Please design the support under the left side of a generator's control cabinet. The cabinet's floor is 710 mm above the ground. The 3 mm steel deck below is at 340 mm, so there are 370 mm to bridge.

The cabinet floor has two holes for M10, 190 mm apart from front to back and 60 mm in from the cabinet's left side. The deck has two more directly beneath them. Fitters need a spanner on both pairs after the cabinet is in place.

The support carries about 40 kg. It must also take 500 N sideways in any direction when somebody hauls on a power cable. It stands in a damp, oily engine space. 300 are needed a year.

One channel of 6 mm S235 does the job: a laser-cut blank with two bends and no welds. It is painted black after bending, because bare S235 would rust in the damp. It is 370 mm high, with 60 mm flanges at head and foot.

The web is 250 mm wide from front to back, which spans the bolts and is very stiff that way. The weak way is across the sheet. With both ends held, 500 N gives 500 x 185 = 92,500 N mm, and the web's section of 250 x 6² / 6 = 1,500 mm³ sees 62 MPa. The 40 kg is negligible beside that.

The bolt holes are 11 mm, 40 mm from the web's outer face. There the bolt heads clear the bend, and the open side of the channel leaves room for a spanner. Each upper hole lies straight above its lower one, so the leg needs no left or right hand.

The model, in OpenSCAD:

```openscad
// Long cabinet leg.

$fn = 96;

BEND_R = 8;  // inside radius
SKID_T = 6;
TANK_TOP = 340;
CABINET_Z = 710;
LEG_X = 275;
LEG_BOLT_X = 235;
LEG_BOLT_YS = [-650, -460];

high = CABINET_Z - TANK_TOP;
foot_hole = 11;  // clearance hole for M10
flange = 60;
eps = 0.1;

function mid(span) = (span[0] + span[1]) / 2;
function size(span) = span[1] - span[0];

// Section area from x = inset to x = end, with its two corners at the web rounded.
module web_side(inset, r, end) {
    hull() {
        for (y = [-inset - r, -high + inset + r])
            translate([inset + r, y]) circle(r);
        translate([end - 1, -high + inset]) square([1, high - 2 * inset]);
    }
}

// Bent sheet: a channel open towards +x, its top face at z = 0.
module folded(t, width) {
    rotate([90, 0, 0])
        linear_extrude(width, center = true)
            difference() {
                web_side(0, BEND_R + t, flange);
                web_side(t, BEND_R, flange + eps);
            }
}

difference() {
    folded(SKID_T, size(LEG_BOLT_YS) + 60);
    for (y = LEG_BOLT_YS)
        translate([LEG_X - LEG_BOLT_X, y - mid(LEG_BOLT_YS), -high - eps])
            cylinder(d = foot_hole, h = high + 2 * eps);
}
```
